A clock's hour wheel must also let off the alarm. It turns once in 12 hours and can slide along its axis. A spring pushes it forward with about 1.1 N, toward a trip wheel that stands still at the chosen alarm time.

Take the trip wheel's back face as zero and measure backward. The hour wheel sits against a 3.8 mm shoulder on its pipe. That shoulder must be held at 1.4 mm until the set time and then jump forward by 0.7 mm. The trip wheel has one window, from radius 4 to 6.3 mm and 28° long. The wheel must climb out again by itself within the hour.

The pipe's seat is 3.02 mm. The driving pinion has 12 leaves of module 0.3, shifted out 0.6 module, at 9 mm centres. It turns once in 3 hours, and its leaves run from 0.1 to 3.1 mm. Yearly need: 20,000.

The ratio of 4 to 1 gives 48 teeth. They are shifted in by 0.6 module to suit the pinion, whose long leaves stay in mesh through the whole slide.

The release is a dog made from the wheel itself, which saves a part and a joint. A tongue 1.2 mm wide and 2.05 mm long is cut at radius 5 mm and bent up 30°. Its tip stands 1.4 mm above the wheel's rear face, so it holds the shoulder at the required distance. When the tip passes the window's edge, the wheel jumps forward. The tongue slopes on its leading side, so the window's far edge then lifts it out. At 30° an hour, the 28° window takes 56 minutes at most.

The wheel is brass C260, which bends without cracking, 0.4 mm thick, blanked and hobbed. At least 0.6 mm of metal stays between the cut-out and the tooth roots. The 3 mm bore is a press fit on the pipe.

The model, in CadQuery:

```python
"""Hour wheel. z = 0 is its rear face, which sits on the pipe's shoulder; z runs forward, toward the trip wheel."""

from math import acos, cos, degrees, pi, radians, sin, tan
import cadquery as cq


def polar(r, angle):
    return (r * cos(radians(angle)), r * sin(radians(angle)))


MODULE, SHIFT, BACKLASH = 0.3, 0.6, 0.03  # pinions are shifted out, wheels in
HOUR_N = 48
HOUR_T = 0.4
DOG_R = 5
DOG_W = 1.2
DOG_L = 2.05
DOG_RISE = 30


def gear(teeth):
    """Involute outline with a tooth on +x."""
    shift, angle = -SHIFT, radians(20)
    base, root, tip = MODULE * teeth / 2 * cos(angle), MODULE * (teeth / 2 + shift - 1.25), MODULE * (teeth / 2 + 1 + shift)
    half = (pi / 2 + 2 * shift * tan(angle) - BACKLASH / MODULE) / teeth + tan(angle) - angle
    low, mid, top = [
        (r, degrees(half - tan(acos(base / r)) + acos(base / r))) for r in (base, (base + tip) / 2, tip)
    ]
    outline = cq.Workplane("XY").moveTo(*polar(root, -180 / teeth))
    for k in range(teeth):
        a = k * 360 / teeth
        outline = (
            outline.lineTo(*polar(root, a - low[1]))
            .lineTo(*polar(base, a - low[1]))
            .threePointArc(polar(mid[0], a - mid[1]), polar(tip, a - top[1]))
            .threePointArc(polar(tip, a), polar(tip, a + top[1]))
            .threePointArc(polar(mid[0], a + mid[1]), polar(base, a + low[1]))
            .lineTo(*polar(root, a + low[1]))
            .lineTo(*polar(root, a + 180 / teeth))
        )
    return outline.close()


wheel = gear(HOUR_N).extrude(HOUR_T).faces(">Z").workplane(origin=(0, 0, 0)).hole(3)

dog = cq.Workplane("XY").box(DOG_W, DOG_L, HOUR_T, centered=(True, False, True))
place = (DOG_R, -DOG_L, HOUR_T / 2)

result = wheel.cut(dog.translate(place)).union(
    dog.rotate((0, 0, 0), (1, 0, 0), DOG_RISE).translate(place)
)
```
